This wall closes the front of a drone's wet battery bay, keeps water from the electronics ahead, lets at least 2,000 mm² of cooling air through and ties the two side shells together against one arm's 77 N thrust; 4,000 are needed a year. Measured from the centre of the bay floor at the wall's rear face, the shells' inner faces stand at ±63 mm, or ±61 mm over the lowest 2.3 mm and the highest 2 mm, with upright grooves 2.2 mm wide for the wall's edges; their 9.4 mm bosses, for 2.9 × 9.5 mm thread-forming screws, end at ±60 mm, 6 mm ahead and 23.5 and 122.5 mm up. The head cover's 2 mm rear edge stands 133.8 mm up, 3 to 5 mm ahead, on a foam gasket squeezed to 0.3 mm; the 100 mm wide battery slides past 1 mm behind the wall's top, leaning away by 0.6° downward, and filter cloth 84 × 78 mm, centred 72.5 mm up, covers the air way.

The wall has to be tight at its edges, open in its middle and stiff between the shells. A moulding in PA6-GF30 gives all three in one piece.

The plate is 2 mm thick, to slide in the 2.2 mm grooves, and keeps 0.3 mm from floor and shells for a foam bead. Fourteen slots of 5 × 34 mm pass about 2,330 mm² and stay inside the filter's edge.

At each screw height a cross rib 10 mm deep runs between the lugs, so the pull from one shell goes straight to the other. Three upright ribs, 5 mm deep, stiffen the plate. The lugs have 2.4 mm pilot holes for thread-forming screws, cored by side pins.

A flange along the top reaches 10 mm ahead of the rear face and carries the head cover's edge. On the battery's side two low guides follow its 0.6° lean and leave it 0.5 mm of play. Rib feet are rounded by 0.8 mm.

The model, in FreeCAD:

```python
"""Bulkhead. The battery bay's front wall.

x points right, y ahead and z up; the brief's datum, on the bay's floor at the wall's rear face, lies at (0, 178, 26.5).
"""

import math
import FreeCAD as App
import Part
from FreeCAD import Vector

X, Y = Vector(1, 0, 0), Vector(0, 1, 0)
SIDES = (1, -1)  # right, left
DRAFT = 1
WALL = 2  # of mouldings
RIB_ROOT = 0.8  # the round at the foot of a moulded rib
SEAM = 0.3  # between two covers
PILOT = {2.2: 1.8, 2.9: 2.4}  # for thread-forming screws


def tan(degrees):
    return math.tan(math.radians(degrees))


def rooted(rib, wall, radius=RIB_ROOT):
    """A rib or boss that stands on the plane of a wall, at y = wall, with a round at its foot."""
    box = rib.BoundBox
    slab_y = wall - 1 if box.Center.y > wall else wall
    slab = Part.makeBox(box.XLength + 4 * radius, 1, box.ZLength + 4 * radius,
                        Vector(box.XMin - 2 * radius, slab_y, box.ZMin - 2 * radius))
    both = rib.fuse(slab).removeSplitter().Solids[0]
    box.enlarge(radius)
    foot = [e for e in both.Edges if abs(e.CenterOfMass.y - wall) < 0.01 and box.isInside(e.CenterOfMass)]
    return both.makeFillet(radius, foot).cut(slab)


def peg(at, along, d, length):
    """A boss, pin or hole, d across."""
    return Part.makeCylinder(d / 2, length, Vector(*at), along)


def about(z, x, wide, long):
    return z - wide / 2, z + wide / 2, x - long / 2, x + long / 2


def pad(corners, start, end, draft=DRAFT):
    """A rectangle (z0, z1, x0, x1), extruded along y from start to end, narrowing by its draft."""
    z0, z1, x0, x1 = corners
    inset = abs(end - start) * tan(draft)
    foot = (z0, z1, x0, x1)
    tip = (z0 + inset, z1 - inset, x0 + inset, x1 - inset)
    a, b = (foot, tip) if end > start else (tip, foot)
    return Part.makeWedge(a[2], min(start, end), a[0], b[0], b[2],
                          a[3], max(start, end), a[1], b[1], b[3])


HALF, SHELL_RIM, FRAME_HALF = 65, 61, 60  # of the shells, outside and at their rims, and of the frames between them
TOP = 160
HEAD_BACK = 181
KEEL_Z = (24.5, 26.5)
BAY_GAP = 0.5
BAY_FRONT = 178
BULKHEAD_SCREWS = [(184, 50), (184, 149)]


def battery_bay():
    """Everything that guides the battery is cut back to this room."""
    back, front = BATTERY_Y[0] - BAY_GAP, BATTERY_Y[1] + BAY_GAP
    bottom, top = KEEL_Z[1], COLLAR_Z[0]
    inset = (top - bottom) * tan(BATTERY_DRAFT)
    half = BATTERY_HALF + BAY_GAP
    corners = [(back + inset, bottom), (front - inset, bottom), (front, top), (back, top)]
    points = [Vector(-half, y, z) for y, z in corners]
    return Part.Face(Part.makePolygon(points + points[:1])).extrude(X * (2 * half))


def lug(side, y, z, root, wide=6.4):
    """Takes a thread-forming screw from a side shell; it stands on its frame's plate at root."""
    x = side * (FRAME_HALF - 3.9)
    return pad(about(z, x, wide, 7.8), root, y + math.copysign(3, y - root), draft=0.5)


def side_pins(screws, d):
    """The cored pilot holes for the side shells' screws."""
    return [peg((side * 70, y, z), X * -side, PILOT[d], 19) for side in SIDES for y, z in screws]


def boss_rooms():
    return [peg((side * FRAME_HALF, y, z), X * side, 9.8, 5) for side in SIDES for y, z in BULKHEAD_SCREWS]


def bulkhead_plate():
    """Its edges keep a seam from the bay's floor, which is the keel's top, and from the shells' walls and rims, and 0.2 from their bosses."""
    low, rim, wall, step = KEEL_Z[1] + SEAM, SHELL_RIM - SEAM, HALF - WALL - SEAM, WALL + SEAM
    bottom, top = low + step, TOP - step
    half = [(low, rim), (bottom, rim), (bottom, wall), (top, wall), (top, rim), (TOP, rim)]
    corners = half + [(z, -x) for z, x in reversed(half)]
    points = [Vector(x, BAY_FRONT, z) for z, x in corners]
    plate = Part.Face(Part.makePolygon(points + points[:1])).extrude(Y * WALL)
    flange = pad((TOP - WALL, TOP, -rim, rim), BAY_FRONT + WALL, HEAD_BACK + 7, draft=0.5)  # the head's gasket lies on it
    return plate.cut(boss_rooms()).fuse(flange)


def air_slot(z, x):
    slot = Part.makeBox(34, WALL, 5, Vector(x - 17, BAY_FRONT, z - 2.5))
    return slot.makeFillet(2, [e for e in slot.Edges if e.BoundBox.YLength > WALL / 2])


BATTERY_HALF, BATTERY_Y, BATTERY_DRAFT = 50, (23, 177), 0.6
COLLAR_Z = (164, 174)

low, back, front = KEEL_Z[1] + SEAM, BAY_FRONT, BAY_FRONT + WALL
ribs = [pad((low + 2, TOP - WALL / 2, x - 0.8, x + 0.8), front, back + 7) for x in (-48, 0, 48)]
ribs += [pad(about(z, 0, WALL, 112), front, back + 12) for _, z in BULKHEAD_SCREWS]  # they tie the shells against one arm's thrust
guides = [pad(about((low + TOP) / 2, side * 43.5, TOP - low - 4, 1.6), back, back - 3) for side in SIDES]  # for the battery

parts = [rooted(rib, front) for rib in ribs]
parts.append(rooted(pad((TOP - WALL, TOP - WALL / 2, -56, 56), front, HEAD_BACK + 7, draft=0.5), front))  # under the flange
parts += [lug(side, y, z, front) for side in SIDES for y, z in BULKHEAD_SCREWS]
parts += [rooted(guide, back, RIB_ROOT / 2).cut(battery_bay()) for guide in guides]

wall = bulkhead_plate()
for part in parts:
    wall = wall.fuse(part)
wall = wall.removeSplitter()
wall = wall.cut([air_slot(z, x) for x in (-24, 24) for z in range(66, 140, 11)])  # air passes on to the battery
wall = wall.cut(side_pins(BULKHEAD_SCREWS, 2.9))

result = wall.removeSplitter()
Part.show(result)
```
